- Tray of a drone's removable battery, pushed up into a well from below and pulled out by two fingers.
- Datum: centre of the tray's outer face; x along the pack, z up into the drone, mm.
- Well: 70.6 × 18.8, widening to 23 within x ±9. Its sides are open there, 17 wide and up to z 8.1, for the fingers. Two bars there reach in to y ±10.85, tops at z 9.6. They must hold the 20 g pack at 5 g, or 1 N.
- Cell: 52 × 15 × 10, with a 4 mm board at its end, from x −32 to 24. It warms in use.
- Socket at x 30: flange 7.0 × 4.8, underside z 10.4, pushed down by its plug; two 1.5 leads rise under it.
- Lid: meets the tray at z 5.5, outline 70 × 18, sides 9.0 off centre; cemented.
- One mould with side slides is allowed.
- 100,000 a year.

The latch decides this part. In the middle of each long side the wall gives way to a clip 16 wide and 0.9 thick, rising from the floor to z 11.6. Its barb reaches y 11.3 and overlaps the bar by 0.45. Bending that far over 8.7 mm strains the root by 1.5 × 1.0 × 0.45 / 8.7² = 0.9 % as the bar pushes the barb aside. Fingers press lower, on the ribs. At the top one, 5.7 above the root, freeing the barb takes 3 × 1.0 × 0.45 / (5.7 × (3 × 8.7 − 5.7)) = 1.2 %, and at the third, 3.8 above it, 1.6 %. ABS yields at 2 % or more, so it stands all three. The clip has at least 0.7 of room before it meets the lid.

Four small ribs on each clip give the fingers hold. Ribs and barbs are undercut, so this part takes the mould with slides.

Walls and floor are 1.0 thick, with one slot in the floor, at x 27.2, where it opens freely into the pack. A row of eight more, from x −27.2 to 20.4, would lie under the cell and its board and bare the soft pouch to any key or stone 3.8 wide or less; a pierced cell can burn. So the floor is closed there. The cell hardly warms more for it: 1.0 of ABS adds some 0.006 m² K/W to about 0.1 for still air. The lid's eight slots, also 3.8 wide, bare the pouch from above once the pack is out, so the lid's designer is asked to close them too. Two ribs rise to z 10.4 and carry the socket's flange, so the plug's push goes straight to the floor. The gap of 1.8 to 2.0 between them takes the leads, and a horn on each places the flange.

The model, in CadQuery:

```python
"""Cassette base."""

import math
import cadquery as cq

DRAFT = 1.0
RIB_DRAFT = 0.5
WALL = 1.0
PLAY = 0.2
CASE_LENGTH = 70
CASE_WIDTH = 18
CASE_SPLIT = 5.5
VENT_X, VENT_SIZE = 27.2, (12, 3.8)  # the only one: the floor stays closed under the cell and its board
CLIP_WIDTH, CLIP_Y, CLIP_THICK, CLIP_TOP = 16, 9.8, 0.9, 11.6
CLIP_RIBS, CLIP_RIB_PITCH, CLIP_RIB_SIZE = 4, 1.9, (0.5, 1.0)
BARB_WIDTH, BARB_Y, BARB_Z = 10, 11.3, 9.7
SOCKET_X = 30
SOCKET_BODY = (6.0, 3.6, 2.8)
SOCKET_FLANGE, SOCKET_Z = (7.0, 4.8, 1.0), 10.4
SOCKET_RIBS = (1.0, 2.2)  # the socket stands on them and its leads lie between: y, y


def case_half(top):
    """A tray of the cassette, from the split line to top, before its vent."""
    floor = top - math.copysign(WALL, top - CASE_SPLIT)
    split = cq.Workplane("XY", origin=(0, 0, CASE_SPLIT))
    plan = cq.Sketch().rect(CASE_LENGTH, CASE_WIDTH).vertices().fillet(0.6)
    cavity = split.rect(CASE_LENGTH - 2 * WALL, CASE_WIDTH - 2 * WALL).extrude(floor - CASE_SPLIT, taper=DRAFT)
    return split.placeSketch(plan).extrude(top - CASE_SPLIT, taper=DRAFT).cut(cavity)


def clip_gap():
    x = CLIP_WIDTH / 2 + 0.1
    wide = x + (CASE_SPLIT - WALL) * math.tan(math.radians(DRAFT))
    return (
        cq.Workplane("XZ")
        .polyline([(-x, WALL), (x, WALL), (wide, CASE_SPLIT), (-wide, CASE_SPLIT)])
        .close()
        .extrude(12, both=True)
    )


face, lean = CLIP_Y + CLIP_THICK, CLIP_TOP * math.tan(math.radians(RIB_DRAFT))

vent = cq.Workplane("XY").center(VENT_X, 0).slot2D(*VENT_SIZE, angle=90).extrude(WALL)
base = case_half(0).cut(vent)

# The side walls give way to two springy clips
clip = (
    cq.Workplane("YZ")
    .polyline([
        (CASE_WIDTH / 2 - WALL, 0), (face, 0), (face, CLIP_TOP), (CLIP_Y, CLIP_TOP), (CLIP_Y - lean, WALL),
        (CASE_WIDTH / 2 - WALL, WALL),
    ])
    .close()
    .extrude(CLIP_WIDTH / 2, both=True)
)
clip_ribs = (
    cq.Workplane("YZ")
    .pushPoints([(face + CLIP_RIB_SIZE[0] / 2, 1 + i * CLIP_RIB_PITCH) for i in range(CLIP_RIBS)])
    .rect(*CLIP_RIB_SIZE)
    .extrude(CLIP_WIDTH / 2, both=True)
)
barb = (
    cq.Workplane("YZ")
    .polyline([(face, BARB_Z), (BARB_Y, BARB_Z), (BARB_Y, BARB_Z + 0.3), (face, CLIP_TOP)])
    .close()
    .extrude(BARB_WIDTH / 2, both=True)
)
clip = clip.union(clip_ribs).union(barb)
base = base.cut(clip_gap()).union(clip).union(clip.mirror("XZ"))

# Two ribs bridge the vent and carry the socket, with a horn that places its flange
front = SOCKET_X - (SOCKET_FLANGE[0] + PLAY) / 2
back = SOCKET_X + SOCKET_BODY[0] / 2 - 0.3
rib_length, rib_width = back - (front - 2 * WALL), SOCKET_RIBS[1] - SOCKET_RIBS[0]
rib_y = sum(SOCKET_RIBS) / 2
spread = 2 * (SOCKET_Z - WALL) * math.tan(math.radians(RIB_DRAFT))
for side in (1, -1):
    rib = (
        cq.Workplane("XY", origin=(back - rib_length / 2, side * rib_y, WALL))
        .rect(rib_length + spread, rib_width + spread)
        .extrude(SOCKET_Z - WALL, taper=RIB_DRAFT)
    )
    horn = (
        cq.Workplane("XY", origin=(front - WALL / 2, side * rib_y, SOCKET_Z))
        .rect(WALL, rib_width)
        .extrude(0.8, taper=10)
    )
    base = base.union(rib).union(horn)

result = base
```
